- Closes the outer end of a motor pod on a drone's arm.
- Datum: where the rotor axes cross the arm's axis; x outward, z up.
- It seats on a flat rib face at x = 58 mm, which has M4 threads at y = ±52, z = 0.
- Motor plates of 90 mm radius lie 43 to 49 mm above and below the datum. The upper leans 2.5° about x, the lower 3.5°.
- Beyond each plate a drum of 152 mm diameter turns, from 58 mm off the datum. Don't touch it.
- Controllers stand on both sides from 78 mm off the arm's axis, leaning with the motors. They reach out to x = 64, and their inner faces run 43 mm up and down. A plug of 75 mm closes the arm's end as far as x = 61.
- Cooling air: at least 600 mm² of inlet in the upper half and 800 mm² of outlet low down.
- Downwash of 35 m/s, about 5 N. Rain, -20 to 50 °C.
- 160 a year.

The load is a few newtons, so shape and tooling decide. At 160 a year a mould doesn't pay, so I print the cover in PA12 with a 2 mm wall.

The shell is a slice of a drum of 95 mm radius and ±62 mm height, cut off at x = 58. Its inside radius of 93 mm clears the 90 mm plates. The lean of the lower one carries its edge out to 92.2 mm at the rib face, where a 2.5 mm wall would leave only 0.3 mm, too little for a print on screws with play; the 2 mm wall leaves 0.8 mm. There the full drum would be 75.2 mm to each side, and the lower motor's controller leans in to 78 cos 3.5° − 43 sin 3.5° = 75.2 mm as well, so they would touch. Both sides are therefore cut flat at y = ±74.2, which leaves 1 mm to the controller, and 1.2 mm of wall at the very edge. Round mouths of 81 mm radius, above and below, let the turning drums through.

Two bosses run back to the rib. The screw heads sit deep in them, on a seat 6 mm thick, so ordinary M4 × 16 screws reach.

A half-ring intake from 9 to 19 mm radius curves over each screw, with two ribs across it; both together open about 760 mm². Four low vents of 17 × 16 mm open about 1,050 mm².

The part in OpenSCAD (millimetres):

```openscad
// Nose cover.

$fn = 96;

CLEAR = 4.5;  // M4 clearance hole
RIB_X = 50;
RIB_T = 16;
POD_END = RIB_X + RIB_T / 2;
COVER_R = 95;
COVER_H = 62;
COVER_WALL = 2;
COVER_BEVEL = 9;
COVER_MOUTH = 81;
COVER_FLAT = 74.2;  // from the middle to each side; the lower motor's controller leans in to 75.2
COVER_SCREW_Y = 52;
COVER_SEAT = 6;
INTAKE_R = [9, 19];
ROUND_FN = 360;  // facets of the large turned faces
eps = 0.01;

// Extrude a (y, z) profile toward +x, starting at x.
module extrude_x(x, length) {
    translate([x, 0, 0])
        rotate([90, 0, 90])
            linear_extrude(length)
                children();
}

module at_screws() {
    for (y = [COVER_SCREW_Y, -COVER_SCREW_Y])
        translate([y, 0])
            children();
}

// The round housing between the motors, or the room inside it.
module cover_body(inset) {
    r = COVER_R - inset;
    h = COVER_H - inset;
    b = COVER_BEVEL - 0.6 * inset;
    rotate_extrude($fn = ROUND_FN)
        polygon([[0, -h], [r - b, -h], [r, b - h], [r, h - b], [r - b, h], [0, h]]);
}

// The part of the housing that lies beyond a rib, toward +x.
module cover_shell() {
    difference() {
        union() {
            // screw bosses
            intersection() {
                cylinder(r = COVER_R - 1, h = 2 * 7, center = true, $fn = ROUND_FN);
                extrude_x(0, COVER_R)
                    at_screws() circle(6.9);
            }
            difference() {
                cover_body(0);
                cover_body(COVER_WALL);
            }
        }
        for (z = [COVER_H, -COVER_H])
            translate([0, 0, z])
                cylinder(r = COVER_MOUTH, h = 4 * COVER_WALL, center = true, $fn = ROUND_FN);
        // everything behind the rib
        translate([-2 * COVER_R, -1.5 * COVER_R, -1.5 * COVER_R])
            cube([2 * COVER_R + POD_END, 3 * COVER_R, 3 * COVER_R]);
        // counterbored screw holes
        extrude_x(POD_END - eps, COVER_R)
            at_screws() circle(d = CLEAR);
        extrude_x(POD_END + COVER_SEAT, COVER_R)
            at_screws() circle(4.25);
    }
}

// A fan-shaped air intake.
module intake() {
    difference() {
        circle(INTAKE_R[1]);
        circle(INTAKE_R[0]);
        translate([-1.5 * INTAKE_R[1], -INTAKE_R[1] - 1])
            square([3 * INTAKE_R[1], INTAKE_R[1] + 1]);
        for (angle = [60, 120])
            rotate(angle)
                square([3 * INTAKE_R[1], 3], center = true);
    }
}

module rounded_rectangle(width, height, r) {
    offset(r = r)
        square([width - 2 * r, height - 2 * r], center = true);
}

difference() {
    intersection() {
        cover_shell();
        cube([3 * COVER_R, 2 * COVER_FLAT, 3 * COVER_R], center = true);  // flats beside the controllers
    }
    extrude_x(POD_END - eps, COVER_R) {
        at_screws() intake();  // a fan-shaped air intake over each screw
        for (i = [0:3])  // lower vents
            translate([22 * (i - 1.5), -37])
                rounded_rectangle(17, 16, 3);
    }
}
```
